- Ties two corner posts of a hoist's welded cage together, front and rear, at top and bottom. The upper pair also passes the hoist's weight to the roof, by whose middle it all hangs.
- Posts: 440 mm apart between their faces, each 40 mm deep, with outside corners of 8 mm radius.
- Two roof beams, 50 mm tall, meet each upper rail 75 mm either side of its middle.
- Worst load, in an emergency stop: the beams pull up with 4.2 kN at each of those two points, and the posts pull down.
- All joints to the posts are closed all round, and the cage is coated afterwards.
- 80 a year; a single version for all four places is preferred.
- Indoor use.

The upper rails set the size. As a simply supported beam, each bends by 4.2 kN x (220 - 75) mm = 609 N m. A 40 x 50 x 3 mm hollow section stood on edge has about 6,460 mm³ against that: 94 MPa, well inside S235. The roof plate would stiffen it further, but I leave that out of the sum.

The 40 mm width matches the posts, so the faces come out flush. The 50 mm height matches the roof beams. Sawn square to 440 mm, it drops between the posts. Its side walls land on the posts' round corners and stand 1.8 to 8 mm off them; the weld must fill this flare, and is then dressed flush.

The lower rails carry far less, but one length for all four places saves a second item. Since the welds seal both ends, a 4.5 mm hole in the middle of the underside lets the hot air out. In the upper rails it lies where the bending is greatest: it leaves about 5,990 mm³ there, so 102 MPa, still well inside S235.

The model, in CadQuery:

```python
"""Cross rail. It lies along z, with its middle at z = 0; y is up."""

import cadquery as cq

CAGE_W = 560
POST_W = 60
POST_D = 40
RAIL_TALL = 50
TUBE_T = 3
OPEN_X = CAGE_W / 2 - POST_W


def box_tube(w, d, t, z0, z1):
    """Cold-formed hollow section along z."""
    base = cq.Workplane("XY", origin=(0, 0, z0))
    outer = base.rect(w, d).extrude(z1 - z0).edges("|Z").fillet(2 * t)
    bore = (
        cq.Workplane("XY", origin=(0, 0, z0))
        .rect(w - 2 * t, d - 2 * t)
        .extrude(z1 - z0)
        .edges("|Z")
        .fillet(t)
    )
    return outer.cut(bore)


rail = box_tube(POST_D, RAIL_TALL, TUBE_T, -OPEN_X, OPEN_X)
rail = rail.faces("<Y").workplane(origin=(0, 0, 0)).hole(4.5, TUBE_T)  # vent

result = rail
```
